The last lens of a sealed telescope needs a holder that screws into a sliding barrel (34 x 0.5 mm thread) against a shoulder, the datum; the barrel ends 3.4 mm behind it. Ahead, the holder slides in a fixed 29 mm bore and must seal there with a 1.5 mm cord O-ring, against 1 m of water, about 6.5 N. Screw holes through that bore come within 11.45 mm of the datum, so the seal must stay further ahead. Another lens carrier limits the room to 14.5 mm ahead. The lens's front rim lies 5.1 mm ahead. The rim is 26.9 mm in diameter for 3.3 mm, then 25.4 mm for 1.5 mm, where a 1 mm cord seals it. A ring with a 28 x 0.5 mm thread clamps it from behind. The holder must come out for service. Quantity: 20,000 yearly.

The seal has only 3 mm to live in, between the screw holes and the next carrier. I end the cell 14 mm ahead of the shoulder and put the groove right at its tip, 1.9 mm wide, with its rear edge at 11.5 mm. Its root of 26.5 mm leaves 1.25 mm for the 1.5 mm cord, a squeeze of 17%.

The front part is 28.9 mm outside. Its 24 mm bore leaves 1.25 mm of wall under the groove and a 1.5 mm ledge for the lens. The lens seat is 27.0 mm, which gives the glass 0.1 mm of play and squeezes its own seal by 20%.

I turn it from 6061 aluminium and anodise it black. The rear stands 0.7 mm proud of the barrel, as deep as its two spanner notches, so a tool reaches them.

The part in OpenSCAD (millimetres):

```openscad
// Eye cell. z runs to the rear from its front tip, so the shoulder, the datum, lies at z = 14.
//
// Names that end in _AT, and EYE_END, are distances from the telescope's front lip.

$fn = 96;
eps = 0.01;

EDGE = 0.3;
SPANNER = [2, 0.7];  // width and depth of the two notches
EYE_LENS_RIM = [[26.9, 3.3], [25.4, 4.8]];
LENS_PLAY = 0.1;
FRONT_D = 67;
GUIDE_BORE = 29;
HEAD_AT = 188.1;
CELL_THREAD = [34, 0.5];
EYE_CELL_AT = 174.1;
EYE_END = 192.2;
EYE_LENS_AT = 183;
EYE_THREAD = [28, 0.5];
EYE_THREAD_AT = 188.6;
EYE_SEAT = EYE_LENS_RIM[0][0] + LENS_PLAY;
EYE_CELL_OUT = [[GUIDE_BORE - 0.1, HEAD_AT - EYE_CELL_AT], [CELL_THREAD[0], EYE_END - EYE_CELL_AT]];
EYE_CELL_BORE = [
    [24, EYE_LENS_AT - EYE_CELL_AT],
    [EYE_SEAT, EYE_THREAD_AT - EYE_CELL_AT],
    [EYE_THREAD[0], EYE_END - EYE_CELL_AT]
];
EYE_RELIEF = [EYE_THREAD[0] + 0.1, EYE_CELL_BORE[1][1], 1];
EYE_SEAL = [26.5, 0.6, 1.9];  // the seal stays ahead of the screw holes

// The size of the broken edge of step k on the side of its neighbour n.
function broken(steps, k, n, way, edge) =
    let (rise = n >= 0 && n < len(steps) ? way * (steps[n][0] - steps[k][0]) : 9)
    rise > 0.3 ? min(edge, rise / 4) : 0;

// The outline of turned steps, outside (way -1) or inside (way 1), with the edges of its higher steps broken.
function stepped(steps, way = -1, edge = EDGE) = [
    for (k = [0 : len(steps) - 1])
        let (
            d = steps[k][0],
            start = k == 0 ? 0 : steps[k - 1][1],
            end = steps[k][1],
            first = broken(steps, k, k - 1, way, edge),
            last = broken(steps, k, k + 1, way, edge)
        )
        each concat(
            first > 0 ? [[d + 2 * way * first, start]] : [],
            [[d, start + first], [d, end - last]],
            last > 0 ? [[d + 2 * way * last, end]] : []
        )
];

function reversed(points) = [for (i = [len(points) - 1 : -1 : 0]) points[i]];

// The half section of a sleeve, from diameters and heights.
module sleeve(outside, bore) {
    outline = concat(stepped(outside), reversed(stepped(bore, way = 1)));
    polygon([for (p = outline) [p[0] / 2, p[1]]]);
}

// The half section of a groove from the outside, or with a mouth of 0 from the inside.
module groove(size, mouth = FRONT_D) {
    root = size[0];
    translate([min(root, mouth) / 2, size[1]])
        square([abs(mouth - root) / 2, size[2]]);
}

// A slot (width, depth) along x, across the end face at z.
module cross_slot(size, z) {
    translate([0, 0, z])
        cube([FRONT_D, size[0], 2 * size[1]], center = true);
}

difference() {
    rotate_extrude()
        difference() {
            sleeve(EYE_CELL_OUT, EYE_CELL_BORE);
            groove(EYE_SEAL);
            groove(EYE_RELIEF, mouth = 0);
        }
    cross_slot(SPANNER, EYE_END - EYE_CELL_AT);
}
```
